A toy robot's left hand is a clenched fist in the trim colour, fixed to the forearm. Taking the hand's top face, 0.15 mm below the cuff, as datum, the cuff above it has a socket 7.8 mm wide and 3.2 mm from front to back, through a wall 1.8 mm thick. Inside, an oval peg 4.2 mm wide stands 2.2 mm rearward from the front wall, between 2.9 and 7.7 mm above the datum, with a screw through it. The cuff is about 12 mm across and hides whatever lies inside that circle on top of the hand. The hand must bear a 90 N pull along the arm, 67 N outward at 9 mm below the datum, and a twist of 0.34 N m from a child. The line uses 300,000 a year.

A flat spigot, 7.6 by 3.2 mm, fills the cuff's socket and takes the twist. Its shear stress is 340 / (0.254 × 7.6 × 3.2²) = 17 MPa, where ABS bears about 24. Above the cuff wall the spigot rounds off about an eye that drops over the peg. Under 90 N the two sides of the eye share about 9.3 mm², or 10 MPa. The outward pull bends the spigot with 67 × 9 / 30.8 = 20 MPa.

The fist is a faceted ABS moulding, 11.4 by 13.6 mm at its widest line, where the mould parts. A pocket 11 mm deep opens upward under the cuff and keeps the block from sinking. The spigot runs down through the pocket as a web, so the load reaches the whole hand.

Fingers are grooves 0.5 mm deep, and thumb and knuckle plate stand out by 0.6 mm. All of these draw with the mould. Only the eye needs a slide.

The part in CadQuery (millimetres):

```python
"""Fist."""

import math
import cadquery as cq

LEFT, RIGHT = 1, -1  # the robot's own sides
REACH = 40  # longer than the hand is in any direction
DRAFT, RIB_DRAFT = 1, 0.6
WRIST_BEND = {LEFT: 12, RIGHT: 19}
TONGUE_W, TONGUE_T, TONGUE_PLAY, CUFF_T = {LEFT: 7.6, RIGHT: 10}, 3.2, 0.1, 1.8
EYE_UP, EYE_RIM, WRIST_PEG_D, WRIST_PEG_H = {LEFT: 5.4, RIGHT: 4.3}, 1.4, 4.2, 2.2
FIST = [(0, 0, 9.8, 11, 2.6), (-2.4, 0, 11.4, 13.6, 2.2), (-9, 0, 11, 13.2, 2.1), (-12.6, -0.6, 7.6, 9, 1.5)]  # z, x, width, depth, corner
FIST_POCKET = (7.4, 8.6, 1.6, 11)  # width, depth, corner, length
FINGER_PITCH, FINGER_GROOVE, FIST_RELIEF = 2.4, 0.5, 0.6
THUMB = [(-3.4, 0), (1.6, 0), (0.8, -4.4), (-1.2, -6.4), (-3, -6.4)]  # down from the widest line
KNUCKLE_PLATE = [(3.8, 0), (3, -3), (0.6, -4.6)]


def whole(half, x=0):
    """A symmetric outline from its half."""
    return [(x + u, z) for u, z in half] + [(x - u, z) for u, z in reversed(half)]


def leaning(points, lean, way):
    """A flat outline, leaned by the draft and drawn out along `way`."""
    face = cq.Face.makeFromWires(cq.Wire.makePolygon(points, close=True))
    return cq.Workplane(obj=cq.Solid.extrudeLinear(face.moved(lean), cq.Vector(*way)))


def peg_span(hand):
    """Lowest and highest point of the wrist peg in the hand's frame; it is oval, because the screw passes askew by the wrist's bend."""
    bend = math.radians(WRIST_BEND[hand])
    foot, r = EYE_UP[hand] - TONGUE_T / 2 * math.tan(bend), WRIST_PEG_D / 2 / math.cos(bend)
    return foot - r, foot + r + WRIST_PEG_H * math.tan(bend)


def tongue(hand, root):
    """A hand's spigot, on a web from the depth `root`: square where it lies in the cuff, and round about its eye."""
    wide, lean = TONGUE_W[hand] / 2, math.tan(math.radians(RIB_DRAFT))
    r = WRIST_PEG_D / 2 + TONGUE_PLAY + EYE_RIM
    up, flank = peg_span(hand)[1] - WRIST_PEG_D / 2, (wide + r) / 2
    front = (
        cq.Workplane("XZ")
        .polyline(whole([(REACH, root), (REACH, 0), (wide, 0), (wide - 0.03, CUFF_T + 0.4), (flank + 0.01, up)]))
        .close()
        .extrude(REACH, both=True)
    )
    tip = cq.Workplane("XZ").center(0, up).ellipse(flank, r).extrude(REACH, both=True)
    # Its tip is bevelled, to clear the forearm's wall
    side = (
        cq.Workplane("YZ")
        .polyline(whole([(TONGUE_T / 2 - root * lean, root), (TONGUE_T / 2 - (up + r - 1) * lean, up + r - 1), (TONGUE_T / 2 - 0.9, up + r + 0.2)]))
        .close()
        .extrude(REACH, both=True)
    )
    return front.union(tip).intersect(side)


def tongue_eye(hand):
    low, high = peg_span(hand)
    return (
        cq.Workplane("XZ")
        .center(0, (low + high) / 2)
        .slot2D(high - low + 2 * TONGUE_PLAY, WRIST_PEG_D + 2 * TONGUE_PLAY, 90)
        .extrude(TONGUE_T, both=True)
    )


def hand_core(hand, pocket, root):
    """A hand's pocket less the web in it, its spigot, and the spigot's eye."""
    web, wide = tongue(hand, root), TONGUE_W[hand] + 1
    above = cq.Workplane("XY").box(wide, REACH, REACH, centered=(True, True, False))
    return pocket.cut(web), web.intersect(above), tongue_eye(hand)


def fist_pocket():
    width, depth, corner, length = FIST_POCKET
    outline = cq.Sketch().rect(width, depth).vertices().fillet(corner).reset()
    return cq.Workplane("XY").placeSketch(outline).extrude(-length, taper=5)


def make_fist():
    pocket, top, eye = hand_core(LEFT, fist_pocket(), FIST[-1][0])
    levels = [
        cq.Sketch().rect(width, depth).vertices().chamfer(corner).reset().moved(cq.Location(cq.Vector(x, 0, z)))
        for z, x, width, depth, corner in FIST
    ]
    fist = cq.Workplane("XY").placeSketch(*levels).loft(ruled=True)

    # Thumb in front, plate on the back of the hand, grooves between the fingers
    widest, _, width, depth, _ = FIST[1]
    root = cq.Vector(0, 0, widest + 0.2)
    lean = cq.Location(root, cq.Vector(1, 0, 0), DRAFT)
    fist = fist.union(leaning([(x, -depth / 2 - FIST_RELIEF, z) for x, z in THUMB], lean, (0, 2, 0)))
    lean = cq.Location(root, cq.Vector(0, 1, 0), DRAFT)
    fist = fist.union(leaning([(width / 2 + FIST_RELIEF, y, z) for y, z in whole(KNUCKLE_PLATE)], lean, (-2, 0, 0)))

    knuckles = [(x - w / 2, z) for z, x, w, _, _ in FIST[1:]] + [(x + w / 2, z) for z, x, w, _, _ in FIST[:0:-1]]
    fingers = [(-REACH, widest - 1), (0, widest - 1), (0, FIST[2][0] + 1), (REACH, FIST[2][0] + 1), (REACH, -REACH), (-REACH, -REACH)]
    for y in (-FINGER_PITCH, 0, FINGER_PITCH):
        flanks = [
            cq.Wire.makePolygon([(x, y + way * FINGER_GROOVE * 1.2, z) for x, z in knuckles], close=True).offset2D(by, "intersection")[0]
            for way, by in ((-1, 0.1), (0, -FINGER_GROOVE), (1, 0.1))
        ]
        band = cq.Workplane("XZ", origin=(0, y + FINGER_GROOVE * 1.1, 0)).polyline(fingers).close().extrude(2.2 * FINGER_GROOVE)
        fist = fist.cut(band.cut(cq.Workplane(obj=cq.Solid.makeLoft(flanks, True))))

    return fist.cut(pocket).union(top).cut(eye)


result = make_fist()
```
